A gripper's second finger gets its motion from this crank, which has no motor and is turned by a toothed crank beside it. From its own pivot as datum, x points to the finger's pivot at 28 mm. At both pivots it runs on a flanged bush with a 3.96 mm shank, 3.2 mm long.

The driving crank's axis lies 25 mm away toward +y when both levers are at 0°, and the two turn opposite ways, from 3° inward to 57° outward, with a stop at 65°. Its teeth are 20° involutes of module 2, twelve to the full circle, rolling on a 12.5 mm radius, with root and tip radii of 10 and 14.5 mm; one tooth points straight at this pivot at 0°. At most 0.22 N·m passes through the mesh, when this crank's finger alone is blocked and the driver stalls. The kit sells 400 a year, with one of these in each.

Since the driver has a tooth on the line of centres at 0°, this crank needs a gap there. Its teeth stand at 75, 105, 135 and 165°. The contact runs from 87 to 147°, and to 155° at the stop, so these four cover it.

The piece is laser-cut from 3 mm acrylic. Both bush holes are then reamed to 4 mm, since a laser's edge would not give an even 0.04 mm running fit. The 3.2 mm bushes leave the sheet 0.2 mm of end play.

Teeth are only needed on the driver's side. On the other, the gear's body is cut away to a 9 mm hub, which keeps 2.5 mm round the bush. The lever is 4.6 mm wide with a 7 mm eye. At full torque its tip takes 220 / 28 = 7.9 N, and the bar sees 7.9 × 18 / 10.6 = 13 MPa where it leaves the gear's body.

CAD program (build123d, mm):

```python
"""Idle crank."""

import math
from build123d import *

T = 3  # acrylic sheet
BLEND_R = 1.5
MODULE, TEETH, PRESSURE_ANGLE, BACKLASH, ROOT_FILLET = 2, 12, 20, 0.3, 0.7
PITCH_R = 12.5  # the teeth are shifted outward by 0.3 of a module, and roll on this circle
ROOT_R = PITCH_R - 1.25 * MODULE
IDLE_TEETH = (75, 4)
CRANK_L, BAR_W, EYE_D, IDLE_HUB_D = 28, 4.6, 7, 9
BUSH_HOLE = 4


def polar(radius, angle):
    return radius * math.cos(math.radians(angle)), radius * math.sin(math.radians(angle))


def on_circle(sketch, centre, d):
    """The corners of a sketch where other edges meet that circle."""
    return [v for v in sketch.vertices() if abs((Vector(v) - Vector(centre)).length - d / 2) < 1e-3]


def gear_sector(first, count):
    """Involute teeth on their root circle, each flank drawn as two arcs."""
    base_r, tip_r = MODULE * TEETH / 2 * math.cos(math.radians(PRESSURE_ANGLE)), PITCH_R + MODULE

    def roll(r):
        a = math.acos(base_r / r)
        return math.degrees(math.tan(a) - a)

    def flank(r, side):
        return polar(r, side * (90 / TEETH - math.degrees(BACKLASH / 4 / PITCH_R) + roll(PITCH_R) - roll(max(r, base_r))))

    with BuildSketch(mode=Mode.PRIVATE) as tooth:
        with BuildLine():
            for side in (-1, 1):
                Line((0, 0), flank(base_r, side))
                for low, high in ((base_r, PITCH_R), (PITCH_R, tip_r)):
                    ThreePointArc(flank(low, side), flank((low + high) / 2, side), flank(high, side))
            Line(flank(tip_r, -1), flank(tip_r, 1))
        make_face()
    pitch = 360 / TEETH
    with BuildSketch(mode=Mode.PRIVATE) as sector:
        with BuildLine():
            rim = CenterArc((0, 0), ROOT_R, first - pitch, (count + 1) * pitch)
            Polyline(rim @ 0, (0, 0), rim @ 1)
        make_face()
        with PolarLocations(0, count, first, count * pitch):
            add(tooth.sketch)
        fillet(ShapeList(on_circle(sector, (0, 0), 2 * ROOT_R)).sort_by_distance(polar(ROOT_R, first + (count - 1) * pitch / 2))[:2 * count], ROOT_FILLET)
    return sector.sketch


def crank_arm(hub_d):
    """A bar from its hub to the finger's eye, blended into both."""
    with BuildSketch(mode=Mode.PRIVATE) as arm:
        Rectangle(CRANK_L, BAR_W, align=(Align.MIN, Align.CENTER))
        Circle(hub_d / 2)
        with Locations((CRANK_L, 0)):
            Circle(EYE_D / 2)
        fillet([v for v in arm.vertices() if abs(abs(v.Y) - BAR_W / 2) < 1e-3], BLEND_R)
    return arm.sketch


with BuildPart() as crank:
    with BuildSketch():
        add(crank_arm(2 * ROOT_R))
        add(gear_sector(*IDLE_TEETH))
        Rectangle(CRANK_L, ROOT_R, align=(Align.CENTER, Align.MAX), mode=Mode.SUBTRACT)  # outboard, only a small hub is left
        add(crank_arm(IDLE_HUB_D))
    extrude(amount=T)
    with Locations((0, 0, T), (CRANK_L, 0, T)):
        Hole(BUSH_HOLE / 2)

result = crank.part
```
